Design the plate that carries a robot head's pan drive, so that the drive can be built on the bench and bolted in whole. Datum is the pan axis, y to the rear, in mm.

The plate rests on four 20 mm posts with M8 threads at (±70, -38) and (±70, 36). On top, concentric with the axis, stands a bearing housing of 60 mm outside and 37 mm bore. Its lower bearing must be held up by its outer ring only; the inner ring's shoulder is 28.8 mm, and a 28.5 mm sleeve turns below it.

A servo stands on top, its 26 mm horn pointing down at (0, 69), with M2.5 threads at ±13.5, 18 and 40 mm behind the horn's axis. It must slide 1.5 mm each way to set a belt that pulls 170 N. A bearing support hangs below from M4 studs at (±28, 69), and follows the servo in slots of its own.

Visitors push the head with 50 N, 340 mm above the plate. The covers leave 130 mm behind the axis. 20 a year.

Everything here lies in one plane, so a flat laser-cut plate is enough: 4 mm steel, tapped and zinc plated. Its thickness gives the M4 threads one diameter.

The middle hole is 33.5 mm. It leaves a lip of 1.75 mm under the 37 mm outer ring and clears the inner ring and the turning sleeve. So the plate is also the lower bearing's retainer. Three M4 threads on a 48 mm circle take the housing.

For the belt, the horn's opening and the four 3 mm servo holes are all slots with 3 mm of travel toward the axis. The hanging support's threads are plain round holes.

The outline is 168 mm wide at the posts and narrows to a 52 mm tongue under the servo, ending 119 mm behind the axis. A sideways push gives 17 N m, or 121 N a side at the posts, 40 mm outside the housing: about 18 MPa over 102 mm of width.

CAD program (FreeCAD, mm):

```python
"""Neck plate."""

import math
import FreeCAD as App
import Part
from FreeCAD import Vector

SIDES = (1, -1)  # the robot's left (+x), then its right
CLEAR = {2.5: 2.9, 3: 3.4, 4: 4.5, 5: 5.5, 6: 6.6, 8: 9}  # ISO 273 medium
NECK_Y = 160


def twins(*points):
    """Each point on the left, followed by its twin on the right."""
    return [(s * x, y) for x, y in points for s in SIDES]


def square(across_x, across_y, centre=(0, 0)):
    return [(centre[0] + s * across_x / 2, centre[1] + t * across_y / 2) for t in SIDES for s in SIDES]


def circle_of(count, diameter, start):
    angles = [math.radians(start + 360 * k / count) for k in range(count)]
    return [(diameter / 2 * math.cos(a), diameter / 2 * math.sin(a)) for a in angles]


DECK = 4
NECK_SPACERS = twins((70, 122), (70, 196))
RETAINER_D = 33.5
HOUSING_HOLES = circle_of(1, 48, 90) + twins(*circle_of(1, 48, -25))  # the heads of the two front screws also stop a 5 mm pin on the turning neck shaft, 50 degrees to either side
BELT_CENTRES = 69
BRIDGE_POSTS = twins((28, BELT_CENTRES))
BELT_SETTING = 3
HORN_D = 26
SERVO_HOLES = square(27, 22, (0, 29))


def rounded(corners, radii):
    """A polygon with a radius at each corner; 0 leaves it sharp."""
    points = [Vector(x, y, 0) for x, y in corners]
    bends = []
    for i, (corner, radius) in enumerate(zip(points, radii)):
        if not radius:
            bends.append((corner, corner, corner))
            continue
        back = (points[i - 1] - corner).normalize()
        ahead = (points[(i + 1) % len(points)] - corner).normalize()
        half = back.getAngle(ahead) / 2
        setback = radius / math.tan(half)
        middle = corner + (back + ahead).normalize() * (radius / math.sin(half) - radius)
        bends.append((corner + back * setback, middle, corner + ahead * setback))
    edges = []
    for i, (start, middle, end) in enumerate(bends):
        edges.append(Part.LineSegment(bends[i - 1][2], start).toShape())
        if radii[i]:
            edges.append(Part.Arc(start, middle, end).toShape())
    return Part.Face(Part.Wire(edges))


def slot(x, y, travel, d):
    """A slot along y through the deck, centred on (x, y)."""
    r = d / 2
    low, high = y - travel / 2, y + travel / 2
    edges = [
        Part.LineSegment(Vector(x + r, low, 0), Vector(x + r, high, 0)).toShape(),
        Part.Arc(Vector(x + r, high, 0), Vector(x, high + r, 0), Vector(x - r, high, 0)).toShape(),
        Part.LineSegment(Vector(x - r, high, 0), Vector(x - r, low, 0)).toShape(),
        Part.Arc(Vector(x - r, low, 0), Vector(x, low - r, 0), Vector(x + r, low, 0)).toShape(),
    ]
    return Part.Face(Part.Wire(edges)).extrude(Vector(0, 0, DECK))


FAR = 420  # drilling depth, right through the plate


def drill(places, d, depth=FAR):
    return [Part.makeCylinder(d / 2, depth, Vector(x, y, -depth / 2)) for x, y in places]


corners = [(84, -52), (84, 50), (26, BELT_CENTRES + 16), (26, BELT_CENTRES + 50)]
outline = rounded(corners + [(-x, y) for x, y in reversed(corners)], [8] * 8)
plate = outline.extrude(Vector(0, 0, DECK))

# the servo slides to tension the belt
cuts = [slot(0, BELT_CENTRES, BELT_SETTING, HORN_D + 3)]
cuts += [slot(x, BELT_CENTRES + y, BELT_SETTING, 3) for x, y in SERVO_HOLES]

cuts += drill([(0, 0)], RETAINER_D)
cuts += drill(HOUSING_HOLES + BRIDGE_POSTS, 4)
cuts += drill([(x, y - NECK_Y) for x, y in NECK_SPACERS], CLEAR[8])

result = plate.cut(cuts)
Part.show(result)
```
